An operator shuts off the pellet flow with a quarter-turn ball valve behind a sheet cover. Please design its lever.

The valve's stem comes out through a 34 mm hole in the cover. It has a shoulder 14 mm across, 20 mm in front of the cover, and from there a 10 mm square that is 5.5 mm long. An M6 screw with a flange 13.6 mm across goes into the stem's end. The bought rubber grip is pushed 85 mm deep on to flat bar of 26 x 6 mm.

With the valve shut the lever points left, where the cover goes on for 318 mm; open, it hangs down along the pipe. Somebody may pull with 200 N on the middle of the grip. Dust and pellets get everywhere. One per machine, 20 machines a year.

The grip settles the arm's section: flat, 26 x 6. I cut the whole lever by laser from 6 mm stainless steel 304, so it needs no bend, weld or paint that could chip off where the stem turns it.

The arm ends 185 from the stem. That leaves 100 between the stem and the grip, enough for a hand to stay clear of the hub. A pull of 200 N, 143 from the stem, gives 29 N m. Beside the hub the arm is stressed by about 200 x 115 / (6 x 26² / 6) = 34 N/mm².

The hub is a disc of 56, which covers the 34 hole in the cover and leaves plenty of metal round the square. The square hole is 10.2, for 0.1 of play on each side. As the stem's square is only 5.5 long, the screw's flange presses on the lever and not on the stem. Tumbling takes off the sharp edges.

The model, in build123d:

```python
"""Valve lever."""

from build123d import *

STEM_SQUARE = 10
LEVER_L = 185
LEVER_W = 26
LEVER_T = 6
CUT = Mode.SUBTRACT


def mid(span):
    return (span[0] + span[1]) / 2


def size(span):
    return span[1] - span[0]


def about(width, centre=0):
    return centre - width / 2, centre + width / 2


def block(x, y, z, mode=Mode.ADD):
    with Locations((mid(x), mid(y), mid(z))):
        Box(abs(size(x)), abs(size(y)), abs(size(z)), mode=mode)


def rod(d, z, at=((0, 0),), mode=Mode.ADD, plane=Plane.XY):
    """Cylinders over the span z along the plane's normal, at these points of the plane."""
    with Locations(*[Location(plane) * Pos(x, y, mid(z)) for x, y in at]):
        Cylinder(d / 2, abs(size(z)), mode=mode)


with BuildPart() as lever:
    rod(56, (0, LEVER_T))
    block((-LEVER_L, 0), about(LEVER_W), (0, LEVER_T))
    block(about(STEM_SQUARE + 0.2), about(STEM_SQUARE + 0.2), (0, LEVER_T), CUT)

result = lever.part
```
